A hammer shaft, ground to 7.98 mm and turning at about 50 rpm, must not wander endways in its ball bearings, and this part holds it at one of them; each robot has two, so 60 are needed a year. The bearing is a 688 (8 x 16 x 5 mm), set flush in the face of a fixed housing 20 mm across; its inner ring is 10.6 mm outside and turns with the shaft, while everything beyond that stands still. It must come off again for service, nothing on it may stand out where a lead could catch, and it works outdoors in dry weather.

Only the bearing's inner ring may be touched. So the collar has a nose 10.4 mm across, just under the ring's 10.6 mm, and 0.5 mm long. Without it the collar's face would rub on the outer ring.

The body is 15 mm across and 7 mm long, with an 8.1 mm bore. That makes the wall 3.45 mm, so an M3 x 3 set screw, which holds the collar and lets it come off again, sinks just below the surface. Its thread runs in from the side at half the body's length. Both ends of the bore and the outer edges have 0.3 mm chamfers, which help the collar onto the shaft.

Nose, bore and body are turned from 6061 bar, which keeps them true to each other, and the thread is tapped in a jig. The collar carries only small end loads, so it needs no steel.

CAD program (CadQuery, mm):

```python
"""Shaft collar."""

import cadquery as cq

SLIP = 0.1  # a drilled hole over the tube or bar that slides into it
LEAD_IN = 0.3
B688 = (8, 16, 5, 10.6)
STRIKER_D = B688[0]
SHAFT_COLLAR = (STRIKER_D, 15, 7, 10.4, 0.5)

shaft, outside, length, nose, nose_length = SHAFT_COLLAR

ring = (
    cq.Workplane("XY")
    .circle(outside / 2)
    .extrude(length)
    .edges("%CIRCLE")
    .chamfer(LEAD_IN)
    .union(cq.Workplane("XY").circle(nose / 2).extrude(-nose_length))
    .faces(">Z")
    .workplane(origin=(0, 0, length))
    .hole(shaft + SLIP)
    .edges("%CIRCLE")
    .edges(cq.selectors.RadiusNthSelector(0))
    .chamfer(LEAD_IN)
)
bore = cq.Workplane("YZ", origin=(0, 0, length / 2)).circle(3 / 2).extrude(outside)

result = ring.cut(bore)
```
